This is the front right arm of a folding drone; 50,000 a year, outdoors. Datum: fold axis z, hinge seat (an 11 mm ring) at z = 0, x outward.

The seat has a 3.95 mm journal hole. A fixed 6.9 mm pin comes from above, flange at z = 8.9, tip at 4.15. Out of it a keyed cam presses down with 30 N: two teeth, at −31° and 149° from x with the arm open, reaching z = 1.6, 0.9 mm high, tops 40° and flanks 33° wide. The arm turns 122° toward −y and must be held at both ends. Stops on the frame, up to z = 2.7, meet its root: the +y flank at x = 2.4 to 6.4 when open, the side at y = −2.7 at x = 10.5 to 14.5 when folded.

The motor, base 14.2 mm, sits at (83.5, 6.5), z = 6, on three M1.6 screws on an 11 mm circle. A leg screws on beneath, with two 1.7 mm thread-forming screws at (82.7, 1.3) and (82.7, 11.7). A lid closes the beam from below, with two more at (26, 1.3) and (60, 1.3). Leads of 1.7 mm from the motor and 0.6 mm from the leg run through the beam and round the pivot.

The body's cover limits the root to z = 8.9; with the arm folded, the cover's edge slants over it from about (19.6, −2.7) to (11, 5.5). Folded, the body lies at y = −4. A knock puts 17 N upward on the motor.

A long, light lever with a 17 N knock at its end wants stiffness, so I mould it in PA6-GF30. The beam is a channel 10.2 mm wide and 11.5 mm high with 1.1 mm sides. It is open below, so the leads are laid in and one core forms it.

Near the pivot it steps down to 8.6 mm, under the cover. The motor seat is flush with the side at y = −2.7, clear of the body when folded.

The root is an 11.2 mm hub round a 9 mm barrel. It has a 7.05 mm bore for the pin above and a 3.8 mm stub axle below. A 4 mm high slot beside the barrel takes the leads round the pivot.

Two lobes in the bore's floor, 0.9 mm high, meet the cam. Their tops are 45° wide, so at both stops the teeth rest 0.5 mm down a flank and press the arm home. A notch in the seat's end takes the leg.

The model, in FreeCAD:

```python
"""Front arm right."""

import FreeCAD as App
import Part
from FreeCAD import Vector
from math import atan2, cos, radians, sin, tan

DRAFT = tan(radians(1))
RIB_DRAFT = tan(radians(0.6))
SIDES = (1, -1)
PILOT_D = 1.35
BOSS_D = 3.6
SWEEP, FOLD = 31, 122
SEAT_X, SEAT_Y, SEAT_R, SEAT_TOP, SEAT_LOW = 83.5, 6.5, 9.2, 7.5, -2
BEAM_IN, BEAM_OUT, BEAM_H, ROOT_H = SEAT_Y - SEAT_R, 7.5, 11.5, 8.6
HUB_R, BARREL_R, ROOT_TAPER = 5.6, 4.5, 6.7
SLOT_LOW, SLOT_HIGH, SLOT_END = 2.2, 6.2, 9.5
STEP_X, STEP_ANGLE, STEP_RUN = 18, 43, 2.8
ARM_UNDER = [(-20, 0, 0), (70, 0, 7), (76.5, SEAT_LOW, 7), (110, SEAT_LOW, 0)]
ARM_OVER = [(110, SEAT_TOP, 0), (74.2, SEAT_TOP, 2), (68, BEAM_H, 8), (-20, BEAM_H, 0)]
ARM_WALL, MOTOR_Z, CUP_Z = 1.1, 6, 4.8
ROOT_CELLS = [[(4, 2.3, 0.5), (8.2, 2.3, 0.5), (8.2, 5.1, 0.5), (4, 4.6, 0.5)], [(9.4, 2.3, 0.5), (13.2, 2.3, 0.5), (16.2, 6, 0.5), (9.4, 5.3, 0.5)]]
CHANNEL_SCREWS = [(26, 1.3), (60, 1.3)]
CHANNEL_BOSS_Z = 2.4
CAP_SCREWS = [(-0.8, s * 5.2) for s in SIDES]
CAP_BOSS_Z = 0.6
LEG_W = 10.6
LEG_NOTCH_H = 5
SLEEVE_D = 6.9
STUB_D = 3.8
STUB_L = 2.7
JOURNAL_PLAY = 0.15
BARREL_FLOOR, LOBE_R, LOBE_H, RAMP, TOOTH_TOP = 1.2, 2, 0.9, 33, 40
DETENT_DEPTH = 0.5
LOBE_TOP = FOLD - TOOTH_TOP - 2 * RAMP * DETENT_DEPTH / LOBE_H
BASE_D = 14.2
MOTOR_PCD, MOTOR_SCREW_ANGLES = 11, (60, 180, 300)

ORIGIN, UP = Vector(0, 0, 0), Vector(0, 0, 1)
XY = App.Rotation()
XZ = App.Rotation(Vector(1, 0, 0), 90)
YZ = App.Rotation(Vector(1, 1, 1), 120)


def outline(points, grow=0.0, height=0.0, plane=XY):
    """A closed wire through (x, y, corner radius), set outward by grow, at a height over the plane."""
    corners = [Vector(p[0], p[1], 0) for p in points]
    turn = 1 if sum(a.cross(b).z for a, b in zip(corners, corners[1:] + corners[:1])) > 0 else -1
    ends = []
    for k, corner in enumerate(corners):
        before = (corner - corners[k - 1]).normalize()
        after = (corners[(k + 1) % len(corners)] - corner).normalize()
        bend = atan2(before.cross(after).z, before.dot(after))
        out = Vector(before.y + after.y, -before.x - after.x, 0).normalize() * turn
        corner = corner + out * (grow / cos(bend / 2))
        if points[k][2]:
            convex = 1 if bend * turn > 0 else -1
            radius = max(points[k][2] + convex * grow, 0.1)
            run = radius * tan(abs(bend) / 2)
            ends.append((corner - before * run, corner - out * (convex * radius * (1 / cos(bend / 2) - 1)), corner + after * run))
        elif abs(bend) > 1e-9:
            ends.append((corner,))
    edges = []
    for this, following in zip(ends, ends[1:] + ends[:1]):
        if len(this) == 3:
            edges.append(Part.Arc(*this).toShape())
        if (following[0] - this[-1]).Length > 1e-6:
            edges.append(Part.LineSegment(this[-1], following[0]).toShape())
    wire = Part.Wire(edges)
    wire.Placement = App.Placement(plane.multVec(Vector(0, 0, height)), plane)
    return wire


def rect(x0, x1, y0, y1, r=0):
    return [(x0, y0, r), (x1, y0, r), (x1, y1, r), (x0, y1, r)]


def tapered(points, z0, z1, draft=DRAFT, grow=0.0, plane=XY):
    """A sketch extruded from z0, narrowing toward z1."""
    return Part.makeLoft([outline(points, grow, z0, plane), outline(points, grow - draft * abs(z1 - z0), z1, plane)], True, True)


def tapered_y(points, y0, y1, draft=DRAFT, grow=0.0):
    return tapered(points, -y0, -y1, draft, grow, XZ)


def across(points, x0, x1):
    """A sketch in (y, z) extruded along x."""
    return Part.Face(outline(points, 0, x0, YZ)).extrude(Vector(x1 - x0, 0, 0))


def along(points, y0, y1):
    """A sketch in (x, z) extruded along y."""
    return Part.Face(outline(points, 0, -y0, XZ)).extrude(Vector(0, y1 - y0, 0))


def peg(at, z0, z1, d, draft=0.0):
    """A round boss or hole, d across at z0 and narrowing toward z1."""
    start, way, length = Vector(at[0], at[1], z0), Vector(0, 0, 1 if z1 > z0 else -1), abs(z1 - z0)
    if draft:
        return Part.makeCone(d / 2, d / 2 - draft * length, length, start, way)
    return Part.makeCylinder(d / 2, length, start, way)


def below(line, floor=-30):
    """The sketch of all that lies under a line."""
    return list(line) + [(line[-1][0], floor, 0), (line[0][0], floor, 0)]


def polar(radius, angle):
    return radius * cos(radians(angle)), radius * sin(radians(angle))


def arm_plan():
    tip, side, eighth = SEAT_X + SEAT_R, SEAT_Y + SEAT_R, tan(radians(22.5))
    heel = HUB_R * tan(radians(45 - ROOT_TAPER / 2))
    return [(-HUB_R, -HUB_R, HUB_R), (HUB_R * eighth, -HUB_R, HUB_R), (HUB_R * eighth + HUB_R + BEAM_IN, BEAM_IN, 2), (tip, BEAM_IN, SEAT_R), (tip, side, SEAT_R),
            (SEAT_X - SEAT_R * eighth, side, SEAT_R), (SEAT_X - SEAT_R * eighth - side + BEAM_OUT, BEAM_OUT, 10),
            ((BEAM_OUT - heel) / tan(radians(ROOT_TAPER)) - HUB_R, BEAM_OUT, 20), (-HUB_R, heel, HUB_R)]


def channel_plan():
    near, far = BEAM_IN + ARM_WALL, BEAM_OUT - ARM_WALL
    return [(6, near, 0.8), (SEAT_X - 2, near, 0), (SEAT_X - 2, far, 0), (18.5, far, 1), (14, 1.2, 1), (6, 1.2, 0.8)]


def arm_step(level, shift=0.0):
    """All that lies over the root, which steps up obliquely to the beam."""
    profile = [(-60, level, 0), (shift, level, 1), (shift + 2.5 * STEP_RUN, level + 2.5 * (BEAM_H - ROOT_H), 0), (-60, 30, 0)]
    return along(profile, -30, 30).rotated(ORIGIN, UP, STEP_ANGLE).translated(Vector(STEP_X, 0, 0))


def arm_room():
    """The wire channel, the cells behind the flank that meets the stop, and the cup under the motor, all open downward."""
    ceiling = [(-20, BEAM_H - 1.2, 0), (67.5, BEAM_H - 1.2, 6), (75, CUP_Z, 0), (110, CUP_Z, 0)]
    room = tapered(channel_plan(), SEAT_LOW - 1, BEAM_H, grow=DRAFT * (1 - SEAT_LOW))
    room = room.fuse([tapered(cell, SEAT_LOW - 1, BEAM_H, RIB_DRAFT) for cell in ROOT_CELLS])
    room = room.common(along(below(ceiling), -20, 30))
    room = room.cut(arm_step(SLOT_HIGH, -0.6))
    # the seam of the cup lies in the mouth of the channel
    cup = peg((SEAT_X, SEAT_Y), SEAT_LOW - 1, CUP_Z, 2 * (SEAT_R - ARM_WALL) + 0.1, DRAFT)
    cup.rotate(Vector(SEAT_X, SEAT_Y, 0), UP, 225)
    return room.fuse(cup).removeSplitter()


def arm_slot():
    """The groove round the barrel in which the motor lead lies."""
    slot = tapered_y(rect(-HUB_R - 2, SLOT_END, SLOT_LOW, SLOT_HIGH, 0.6), -8, -0.3, RIB_DRAFT)
    return slot.cut(peg((0, 0), 0, ROOT_H, 2 * BARREL_R))


def leg_notch():
    width = LEG_W / 2 - 1.4
    return across([(SEAT_Y - width - 0.2, SEAT_LOW - 1, 0), (SEAT_Y + width + 0.2, SEAT_LOW - 1, 0), (SEAT_Y + width, SEAT_LOW + LEG_NOTCH_H, 1.2), (SEAT_Y - width, SEAT_LOW + LEG_NOTCH_H, 1.2)], SEAT_X + 5, SEAT_X + 12)


def lobes(top, z0, z1, outer):
    """Two opposite lobes of a face cam, standing on z0, with flat tops at z1."""
    def section(half, z):
        points = [Vector(*polar(r, angle), z) for r, angle in ((1, -half), (6, -half), (6, 0), (6, half), (1, half))]
        return Part.makePolygon(points + points[:1])
    lobe = Part.makeLoft([section(top / 2 + RAMP, z0), section(top / 2, z1)], True, True)
    crown = lobe.fuse(lobe.rotated(ORIGIN, UP, 180))
    crown = crown.common(peg((0, 0), z0, z1, 2 * outer))
    crown = crown.cut(peg((0, 0), z0, z1, 2 * LOBE_R))
    return crown.removeSplitter()


def motor_holes():
    return [polar(MOTOR_PCD / 2, angle) for angle in MOTOR_SCREW_ANGLES]


def on_seat(at):
    return SEAT_X + at[0], SEAT_Y + at[1]


def arm():
    """The arm that folds clockwise."""
    pocket = [(6.5, -1.5, 0.4), (16.8, -1.5, 0.4), (9.8, 5.6, 0.4), (6.5, 5.2, 0.4)]
    bore = SLEEVE_D + JOURNAL_PLAY
    link = tapered(arm_plan(), SEAT_LOW - 1, BEAM_H + 1, grow=DRAFT * (1 - SEAT_LOW))
    link = link.common(along(ARM_UNDER + ARM_OVER, -20, 30))
    # the upper rim, without the edges that run straight across the beam
    rim = [e for e in link.Edges if min(v.Z for v in e.Vertexes) > SEAT_TOP - 0.01 and abs(e.Vertexes[0].X - e.Vertexes[-1].X) > 0.05]
    link = link.makeFillet(0.5, rim)
    link = link.cut(arm_step(ROOT_H))
    link = link.cut(tapered(pocket, ROOT_H + 1, ROOT_H - 1.4, 0))
    link = link.cut([arm_room(), arm_slot()])
    link = link.cut(leg_notch())
    # bosses, motor seat and the barrel with its stub axle and detent lobes
    for x, y in CHANNEL_SCREWS:
        link = link.fuse([peg((x, y), BEAM_H - 1, CHANNEL_BOSS_Z, BOSS_D, RIB_DRAFT), tapered(rect(x - 0.5, x + 0.5, BEAM_IN + 0.7, y), BEAM_H - 1, CHANNEL_BOSS_Z + 0.3, RIB_DRAFT)])
    link = link.fuse([peg(on_seat(at), CUP_Z, CAP_BOSS_Z, BOSS_D, RIB_DRAFT) for at in CAP_SCREWS])
    link = link.cut([peg(at, 0, BEAM_H - 2.5, PILOT_D) for at in CHANNEL_SCREWS] + [peg(on_seat(at), 0, CUP_Z + 0.25, PILOT_D) for at in CAP_SCREWS])
    link = link.cut([peg((SEAT_X, SEAT_Y), MOTOR_Z, BEAM_H, BASE_D + 0.2), peg(on_seat((MOTOR_PCD / 2, 0)), CUP_Z, MOTOR_Z, 2.6)])
    link = link.cut([peg(on_seat(at), CUP_Z, MOTOR_Z, 1.9) for at in motor_holes()])
    link = link.fuse([peg((0, 0), 0, 0.3 - STUB_L, STUB_D), peg((0, 0), 0.3 - STUB_L, -STUB_L, STUB_D, 1)])
    link = link.cut([peg((0, 0), ROOT_H, BARREL_FLOOR, bore, RIB_DRAFT), peg((0, 0), ROOT_H, ROOT_H - 0.4, bore + 0.6, 1), peg((0, 0), BARREL_FLOOR, 1 - STUB_L, 1.5, DRAFT)])
    link = link.fuse(lobes(LOBE_TOP, BARREL_FLOOR, BARREL_FLOOR + LOBE_H, bore / 2 + 0.3).rotated(ORIGIN, UP, FOLD / 2 - SWEEP))
    return link.removeSplitter()


result = arm()
Part.show(result)
```
